- **Purpose:** touch the minus pole of an AA cell in a flash camera, press the cell against its other contact and carry the charger's current to a soldered wire.
- **Seat:** a plastic pad 5.6 mm long and 2.8 mm wide. Datum is the end of the pad away from the cell, at its face.
- **Pins on the pad:** 1.2 mm across, 1.4 and 4.2 mm from the datum.
- **Cell:** its axis is 19.0 mm from the datum and square to the pad's face. Its flat end lies 1.75 mm above that face. That is with a cell 50.3 mm long; AA cells run from 49.5 to 50.5 mm, and the other contact is fixed.
- **Shocks:** the cell can be driven down to fixed stops 1.1 mm above the pad's face.
- **Force:** 1.5 N or more with the cell at rest, and no lasting set after a shock.
- The wire needs a free tail beyond the pad.
- Quantity: 200,000 a year.

A cantilever of flat strip does everything here: seat, spring, contact and solder tail. I press it from spring steel, 0.25 mm thick and 3.2 mm wide, then nickel plate it for contact and bake it, since plating can make hard steel brittle.

The strip lies flat over the pad, with two 1.3 mm holes for the pins, which are staked. From 6.3 mm on it rises 1.5 mm to its end at 19.5 mm, just past the cell's axis.

It is bent 11 degrees further than it sits, so a 50.3 mm cell pushes it back about 2.5 mm. With 13.9 mm of free arm beyond the pad the rate is 0.96 N/mm, which gives 2.4 N. The shortest cell, 49.5 mm, pushes it back 1.7 mm, which still gives 1.6 N. Driven to the stops, it bends 3.1 mm and sees about 1,250 MPa, so the strip must be hardened to a tensile strength of 1,700 MPa or more.

A 3.5 mm tail stands past the pad for the wire, away from the working arm.

The model, in CadQuery:

```python
"""Battery spring."""

import math

import cadquery as cq

STUD_HOLE = 1.3
STUD_PITCH = 2.8
SPRING_T, SPRING_R, SPRING_WIDE = 0.25, 1, 3.2
BATTERY_PATH, BATTERY_HOLES = [(-3.5, 0), (6.3, 0), (19.5, 1.5)], [(1.4, 0), (1.4 + STUD_PITCH, 0)]


def strip(path, t, r, width):
    """Strip that starts flat and bends up once, its first face along path in XZ."""
    start, corner, end = path
    bend = math.atan2(end[1] - corner[1], end[0] - corner[0])
    centre = (corner[0] - (r + t / 2) * math.tan(bend / 2), corner[1] + r + t)

    def on_bend(radius, angle):
        return centre[0] + radius * math.sin(angle), centre[1] - radius * math.cos(angle)

    def at_end(offset):
        return end[0] - offset * math.sin(bend), end[1] + t / 2 + offset * math.cos(bend)

    return (
        cq.Workplane("XZ")
        .moveTo(*start)
        .lineTo(*on_bend(r + t, 0))
        .threePointArc(on_bend(r + t, bend / 2), on_bend(r + t, bend))
        .lineTo(*at_end(-t / 2))
        .lineTo(*at_end(t / 2))
        .lineTo(*on_bend(r, bend))
        .threePointArc(on_bend(r, bend / 2), on_bend(r, 0))
        .lineTo(start[0], start[1] + t)
        .close()
        .extrude(width / 2, both=True)
    )


result = (
    strip(BATTERY_PATH, SPRING_T, SPRING_R, SPRING_WIDE)
    .copyWorkplane(cq.Workplane("XY"))
    .pushPoints(BATTERY_HOLES)
    .circle(STUD_HOLE / 2)
    .cutBlind(SPRING_T)
)
```
